- Needed: the piston of a small hydraulic damper, 6,000 a year.
- Cylinder: 24 mm bore, hard-anodised aluminium. The piston must not touch it with bare metal.
- Oil at 220 bar acts from below, about 10 kN; stroke 28 mm, at up to 175 mm/s.
- Heights are from the piston's lower face. The rod comes from above with an M8 × 1 thread 8 mm long; its shoulder stands at 15.1 mm and its tip at 5.5 mm.
- A coil spring of 18.2 mm pushes up from below, ending at 5.5 mm. With its tolerance, it can swell to about 19.1 mm as it closes.
- Seals to fit: a PTFE slipper ring, 24 × 22 × 2, over a 19.5 × 1.5 O-ring; a split guide band, 24 × 21 × 4.
- With the rod fully out, a clip of 14.6 mm bore stands 15.5 mm up, and the gland's face 14 mm up.

Everything here is round, so the piston is turned from bar. 7075-T6 is light and strong enough for a short thread: 10 kN over about 7.3 mm of engaged M8 is roughly 70 MPa of shear.

The body is 23.6 mm, 0.2 mm clear of the bore all round, so only the PTFE band and slipper touch the cylinder. The band sits low and the slipper above it, both within an 11 mm height that stays clear of the gland.

The spring's seat is a 19.25 mm cup, 5.5 mm deep, which leaves the swelling coil free. Behind the band's groove that leaves a skirt of only 0.9 mm, so the cup can't grow any wider. The slipper's groove lies above the cup, in solid metal.

The thread needs more length than the disc offers, so a hub rises to 15.1 mm and meets the rod's shoulder. At 14 mm across, it still fits inside the clip if the rod comes out slightly too far.

The part in FreeCAD (millimetres):

```python
"""Piston."""

import FreeCAD as App
import Part
from FreeCAD import Vector

BORE_D = 24
SPRING_SEAT_D = 19.25
ROD_THREAD = 8
ROD_THREAD_L = 9.6
PISTON_H = 11
PISTON_D = 23.6
PISTON_CUP = 5.5
PISTON_HUB_D = 14
BAND_Z, BAND_W, BAND_T, SLIPPER_Z, SLIPPER_W, SLIPPER_T = 3, 4, 1.5, 8.1, 2.15, 1  # its guide band, and its PTFE seal on an O-ring
RING_CORD = 1.5
RING_GROOVE_W = 2
RING_SQUEEZE = 0.2
RUN = 0.06


def turned(profile):
    """A solid of revolution about z from its radii and heights."""
    points = [Vector(r, 0, z) for r, z in profile]
    face = Part.Face(Part.makePolygon(points + [points[0]]))
    return face.revolve(Vector(0, 0, 0), Vector(0, 0, 1), 360)


def ring_groove(bore, z, cord=RING_CORD, width=RING_GROOVE_W, play=RUN):
    """Corners, from the top down, of the groove for an O-ring that seals in that bore."""
    root, land = bore / 2 - cord * (1 - RING_SQUEEZE), (bore - play) / 2
    return [(land, z + width / 2), (root, z + width / 2), (root, z - width / 2), (land, z - width / 2)]


def piston_outside():
    land, top, band = PISTON_D / 2, PISTON_CUP + ROD_THREAD_L, BORE_D / 2 - BAND_T
    return [(PISTON_HUB_D / 2 - 0.4, top), (PISTON_HUB_D / 2, top - 0.4), (PISTON_HUB_D / 2, PISTON_H), (land - 0.4, PISTON_H), (land, PISTON_H - 0.4),
            *ring_groove(BORE_D - 2 * SLIPPER_T, SLIPPER_Z, RING_CORD, SLIPPER_W, BORE_D - 2 * SLIPPER_T - PISTON_D),
            (land, BAND_Z + BAND_W / 2), (band, BAND_Z + BAND_W / 2), (band, BAND_Z - BAND_W / 2), (land, BAND_Z - BAND_W / 2), (land, 0.4), (land - 0.4, 0)]


piston = turned(piston_outside() + [(SPRING_SEAT_D / 2, 0), (SPRING_SEAT_D / 2, PISTON_CUP), (ROD_THREAD / 2, PISTON_CUP), (ROD_THREAD / 2, PISTON_CUP + ROD_THREAD_L)])

result = piston
Part.show(result)
```
